This plate closes the arm joint of a quadcopter frame from above and is the floor for its electronics. Yearly need: 1,000.

Datum: frame centre, nose towards −y.

- Posts, 6 mm across, stand on it at (±21, ±30) and (0, 63). M3 screws reach them from below.
- M3 threads for screws from below: (±11.3, ±22.9) for the arms, and the corners of 30.5 and 20 mm squares for the boards. Each arm thread carries 103 N at full thrust.
- A transmitter carrier slides ±4 mm along y about (0, 39). Its key underneath is 14 mm long, 3.15 mm wide and 2 mm deep. An M3 screw with a 7 mm washer clamps it from below.
- The transmitter needs air from beneath.
- A camera ahead sweeps 14 mm about the cross axis at y = −44 and is 20 mm wide.
- Cheeks beside the camera, 30.5 mm high, span the same height as an arm (5 mm), this plate and a post (23 mm) together. The plate must therefore be 2.5 mm thick to within 0.1 mm.

It works outdoors, under steady vibration.

Sheet 2.5 mm thick is too thin for lasting M3 threads in laminate, so the twelve threaded places are 4.2 mm holes for steel broaching nuts. They go in from above, and a screw from below pulls the flange against the plate, so 103 N cannot push a nut out.

The plate is carbon/epoxy, routed from sheet that is picked to within 0.1 mm of 2.5 mm, for the cheeks' sake. The five post holes are 3.2 mm, with a 0.3 mm lead-in on the lower face.

The carrier's slot is 22 mm long and 3.4 mm wide. With a 14 mm key its ends stop the travel at ±4 mm, and the key has 0.25 mm of side play. A 14 × 4 mm vent lies on each side of it.

At the front a hollow of 12 mm radius takes the edge back to y = −24.5 on the centre line, clear of the camera. At the rear the plate narrows to a 5 mm radius round the tail post, which saves mass. The outline is chamfered on both faces.

CAD program (build123d, mm):

```python
"""Middle plate."""

from math import asin, atan2, cos, dist, radians, sin
from build123d import *

CLEAR_D, LEAD_IN = 3.2, 0.3  # the lead-in lies on the side from which the screw comes
PRESS_NUT_HOLE = 4.2
PLATE_T = 2.5
EDGE = 0.5  # chamfer of the outline, on both faces
POST_X, POST_Y, TAIL_Y = 21, 30, 63
CORNERS = {"front left": (-1, -1), "front right": (1, -1), "rear left": (-1, 1), "rear right": (1, 1)}
ROOT_ANGLE = 36  # degrees between the x axis and the line from a post to its arm's nut
ROOT_PITCH = 12
STACK_PATTERNS = (30.5, 20)  # flight stack, M3 on 30.5 x 30.5 and 20 x 20
POSTS = [(sx * POST_X, sy * POST_Y) for sx, sy in CORNERS.values()]
ROOT_NUTS = [(sx * (POST_X - ROOT_PITCH * cos(radians(ROOT_ANGLE))), sy * (POST_Y - ROOT_PITCH * sin(radians(ROOT_ANGLE)))) for sx, sy in CORNERS.values()]
STACK_NUTS = [(sx * side / 2, sy * side / 2) for side in STACK_PATTERNS for sx, sy in CORNERS.values()]
LOBE_R = 7.5
BAY_CURVE = (0, 36.5, -12)
WAIST = [(POST_X, -POST_Y, LOBE_R), (30, -14, -10), (30, 14, -10), (POST_X, POST_Y, LOBE_R)]
MIDDLE_SIDE = [(0, -BAY_CURVE[1], BAY_CURVE[2]), *WAIST, (23, 43.5, -6), (12, 48.5, 5), (0, TAIL_Y, 5)]
VENT_X, VENT_L, VENT_W = 8, 14, 4  # under the transmitter
SLIDER_Y, SLIDER_TRAVEL, SLOT_W = 39, 8, 3.4
KEY_L = 14


def both_sides(side):
    """A whole outline from its +x half; points on the centre line stand once."""
    return [*side, *((-x, y, r) for x, y, r in reversed(side) if x)]


def belt(circles):
    """The sketch whose edge runs anticlockwise round circles (x, y, radius) and along their common tangents."""
    runs = []
    for (x0, y0, r0), (x1, y1, r1) in zip(circles, circles[1:] + circles[:1]):
        way = atan2(y1 - y0, x1 - x0) - asin((r1 - r0) / dist((x0, y0), (x1, y1)))
        runs.append(((x0 + r0 * sin(way), y0 - r0 * cos(way)), (x1 + r1 * sin(way), y1 - r1 * cos(way))))
    with BuildSketch() as sketch:
        with BuildLine():
            for run, following in zip(runs, runs[1:] + runs[:1]):
                straight = Line(*run)
                TangentArc(run[1], following[0], tangent=straight % 1)
        make_face()
    return sketch.sketch


def mouths(part, d, *heights):
    """The rims of the holes of diameter d in the faces at these heights."""
    rims = part.edges().filter_by(GeomType.CIRCLE).filter_by(lambda e: e.is_closed and abs(2 * e.radius - d) < 0.01)
    return rims.filter_by(lambda e: any(abs(e.arc_center.Z - z) < 0.01 for z in heights))


with BuildPart() as plate:
    extrude(belt(both_sides(MIDDLE_SIDE)), PLATE_T, dir=(0, 0, 1))
    chamfer(plate.edges().filter_by(Plane.XY), EDGE)
    with BuildSketch():
        with Locations(*POSTS, (0, TAIL_Y)):
            Circle(CLEAR_D / 2)
        with Locations(*ROOT_NUTS, *STACK_NUTS):
            Circle(PRESS_NUT_HOLE / 2)
        with Locations((0, SLIDER_Y)):
            SlotOverall(KEY_L + SLIDER_TRAVEL, SLOT_W, rotation=90)
        with Locations((-VENT_X, SLIDER_Y), (VENT_X, SLIDER_Y)):
            SlotOverall(VENT_L, VENT_W, rotation=90)
    extrude(amount=PLATE_T, mode=Mode.SUBTRACT)
    chamfer(mouths(plate, CLEAR_D, 0), LEAD_IN)

result = plate.part
```
